Inside a motor's holding brake, a disc turns with the shaft and is clamped on both faces when the power goes. This part is the disc's carrier.

It floats 0.2 mm along a steel hub with 18 straight-sided teeth: 43 mm across the roots, 48 across the tips, each tooth 4.6 wide at the root and 3.2 at the tip, with its corners at root and tip rounded to 0.4. Play round the shaft may be 0.6 degree at most. A friction ring, 83.6 to 95.6 in diameter and 1.2 thick, is bonded to each face.

Three fixed spacers stand round the disc and leave a circle of 96.5 free. When the motor is assembled, a bearing of 42 passes through the middle.

The brake holds up to 32 N m at standstill; released, the disc turns at up to 3,000 rpm. Dry, about 100 °C. Yearly need: 20,000.

The carrier is a flat plate with a toothed bore, so it is stamped from C45 strip. Bore and rim are cut in one stroke, and the disc runs true without turning.

At 32 N m each of the 18 teeth takes 32 / 0.0228 / 18 = 78 N. The teeth overlap by 2.4, of which the rounded corners leave a flank 1.9 high. At 2 thick that is 21 MPa, and about 62 if only a third of the teeth bear. So 2 mm is thick enough, and a thin disc adds little inertia.

The bore follows the hub's teeth with 0.08 of play in height and about 0.1 on each flank. That lets the disc slide, and gives about 0.5 degree of rock. Its smallest diameter is 43.3, so the 42 bearing passes.

The rim is 95.6, flush with the friction rings, and clears the spacers by 0.45. Between teeth and rings the web is plain.

The model, in CadQuery:

```python
"""Disc core."""

from math import cos, radians, sin
import cadquery as cq

DISC_T = 2
DISC_R = 47.8
TEETH, SPLINE_ROOT, SPLINE_TIP, SPLINE_PLAY = 18, 21.5, 24, 0.08


def turned_by(point, angle):
    a = radians(angle)
    return point[0] * cos(a) - point[1] * sin(a), point[0] * sin(a) + point[1] * cos(a)


def spline(play=0.0):
    tooth = [(SPLINE_ROOT + play, -2.3 - play), (SPLINE_TIP + play, -1.6 - play),
             (SPLINE_TIP + play, 1.6 + play), (SPLINE_ROOT + play, 2.3 + play)]
    return [turned_by(corner, 360 * k / TEETH) for k in range(TEETH) for corner in tooth]


bore = cq.Workplane("XY").polyline(spline(SPLINE_PLAY)).close().extrude(DISC_T).edges("|Z").fillet(0.4)
core = cq.Workplane("XY").circle(DISC_R).extrude(DISC_T).cut(bore)

result = core
```
